- Job: the lower half of a length-adjustable rod that joins a prosthetic ankle to its leaf spring.
- Measured upwards from the centre of its own bearing, a spherical one of 19 mm outside diameter and 9 mm total width.
- The bearing sits in a fork with a 14 mm gap. A wall stands 12.5 mm ahead of the centre, and sideways tilt reaches about 7°.
- The upper half is a sleeve with an M10 × 1 thread, 22.5 mm deep. Its mouth is 38.6 mm from the centre at mid setting.
- A 5 mm lock nut sits under that mouth. The setting moves 2.5 mm either way.
- Force along the rod: 2.1 kN pull, 1 kN push, every step; 6.3 kN once.
- 10 a year.

Millions of steps make this a fatigue part, so the shape avoids sharp steps more than it saves steel. It is turned from 42CrMo4 bar, threaded while the bar behind is still whole, then milled flat at the eye.

The eye is 24 mm across, which clears the wall at 12.5 mm, and 9 mm wide, which leaves room to tilt in the fork. The shank keeps those 9 mm flats. They run out on a cone, so there is no shoulder where they end.

Between cone and thread lies a relief of 8.5 mm with R 1.5 at both ends. It has 37 MPa in walking (2,100 N / 57 mm²) and 111 MPa under the single 6.3 kN, before notch and bending. The full thread starts at 31 mm, so the lock nut can follow the sleeve down by 2.6 mm. It ends at 56 mm, with 17.4 mm in the sleeve at mid setting.

CAD program (build123d, mm):

```python
"""Lower link."""

from build123d import *

LEAD_IN = 0.4
EYE_D, EYE_W, EYE_BLEND, FLAT_R = 24, 9, 5, 3
SLEEVE_D = 14
LINK_THREAD = 10
SHANK_END, NECK_START, NECK_END, NECK_D, NECK_R, STUD_END = 22, 26, 30, 8.5, 1.5, 56
LOWER_FLAT = 29
BEARING_D = 19
BEARING_SEAT = BEARING_D - 0.02  # 19 N7; a stepped arbor presses the bearing to the middle of the eye, with retaining compound


def rounded_line(corners, close=False):
    """Straight lines through corners (u, v, radius), joined by tangent arcs."""
    radii = [c[2] for c in (corners if close else corners[1:-1])]
    with BuildLine() as line:
        FilletPolyline(*[c[:2] for c in corners], radius=radii, close=close)
    return line.wire()


def lead_in(d):
    """The room of the chamfer at the mouth of a bore that goes down from the origin."""
    return Solid.make_cone(d / 2 + 3 * LEAD_IN, d / 2 - LEAD_IN, 4 * LEAD_IN, Plane.YX.offset(-2 * LEAD_IN))


def link_profile(shank):
    """Half section (r, z) of a link before its flats are milled: a ball at the origin, blended into a shank along +z."""
    with BuildSketch(mode=Mode.PRIVATE) as profile:
        Circle(EYE_D / 2)
        split(bisect_by=Plane.YZ)
        make_face(rounded_line([(0, 0, 0), (SLEEVE_D / 2, 0, 0), *shank, (0, shank[-1][1], 0)], close=True).edges())
        fillet([v for v in profile.vertices() if abs(v.X - SLEEVE_D / 2) < 0.01 and v.Y < EYE_D / 2], EYE_BLEND)
    return profile.sketch


LOWER_SHANK = [(SLEEVE_D / 2, SHANK_END, 0), (NECK_D / 2, NECK_START, NECK_R), (NECK_D / 2, NECK_END, NECK_R), (LINK_THREAD / 2, NECK_END + 1, 0),
               (LINK_THREAD / 2, STUD_END - 1, 0), (LINK_THREAD / 2 - 1, STUD_END, 0)]


def link_blank(shank, flat_end):
    with BuildPart(mode=Mode.PRIVATE) as link:
        with BuildSketch(Plane.XZ):
            add(link_profile(shank))
        revolve(axis=Axis.Z)
        with BuildSketch(Plane.YZ):
            with Locations(*[(side * (EYE_W + EYE_D) / 2, flat_end) for side in (-1, 1)]):
                RectangleRounded(EYE_D, 2 * flat_end, FLAT_R, align=(Align.CENTER, Align.MAX))
        extrude(amount=EYE_D, both=True, mode=Mode.SUBTRACT)
        with Locations(Plane.XZ.offset(EYE_W / 2), Plane.ZX.offset(EYE_W / 2)):  # bearing seat
            Hole(BEARING_SEAT / 2)
            add(lead_in(BEARING_SEAT), mode=Mode.SUBTRACT)
    return link.part


with BuildPart() as link:
    add(link_blank(LOWER_SHANK, LOWER_FLAT))

result = link.part
```
